- A 50 mm tube slides up inside a fixed one with a 57 mm bore. Something on the inner tube must stop it from being pulled right out.
- Datum: the landing face, which meets a fixed flat lip at the top of its travel. The lip's opening is 50.4 mm.
- The inner tube is drawn and coated, and may lie up to 0.2 mm off centre. The stop must not rub in the outer tube.
- The nearest cross hole in the inner tube begins 48 mm below the landing face and must stay clear.
- Load: 500 N along the tube, when somebody jerks the column up.
- The place is covered, but damp.
- Volume: 100 a year.

Only 3.5 mm lies between the two tubes, too little for a screw head. A plain ring bonded to the inner tube fits, and needs no hole in it. It is turned from aluminium tube, and left bare because it is out of sight and wears on nothing.

The bore is 50.2 mm, which leaves 0.2 mm for glue. The outside is 56 mm: 0.5 mm of room a side in the outer tube. The inner one can wander 0.2 mm, and the ring can sit another 0.1 mm off centre in its glue, so at worst 0.2 mm is left. With an outside of 56.4 mm no room would be left, and the ring would touch the outer tube. At 56 mm it still overlaps the lip by about 2.8 mm all round.

Its length is 20 mm. The bond then covers pi x 50 x 20 = 3,140 mm², and 500 N asks 0.16 MPa of it, far below what a structural adhesive bears. The cross hole stays 28 mm clear. Edges are broken by only 0.2 mm, so that the landing face keeps its width.

The model, in OpenSCAD:

```openscad
// Column stop. It stands on z = 0, its lower end; the landing face is the upper end, at z = 20.

$fn = 96;

BOND = 0.2;
COLUMN = [60, 1.5];
INNER_COLUMN = [50, 1.5];
STOP_RING_L = 20;
STOP_RING_PLAY = 1;

function bore_of(tube) = tube[0] - 2 * tube[1];

// A turned ring, with all four edges chamfered.
module ring(bore, d, length, edge) {
    rotate_extrude()
        polygon([
            [bore / 2 + edge, 0],
            [d / 2 - edge, 0],
            [d / 2, edge],
            [d / 2, length - edge],
            [d / 2 - edge, length],
            [bore / 2 + edge, length],
            [bore / 2, length - edge],
            [bore / 2, edge]
        ]);
}

inner = INNER_COLUMN;
outer = COLUMN;

ring(inner[0] + BOND, bore_of(outer) - STOP_RING_PLAY, STOP_RING_L, 0.2);
```
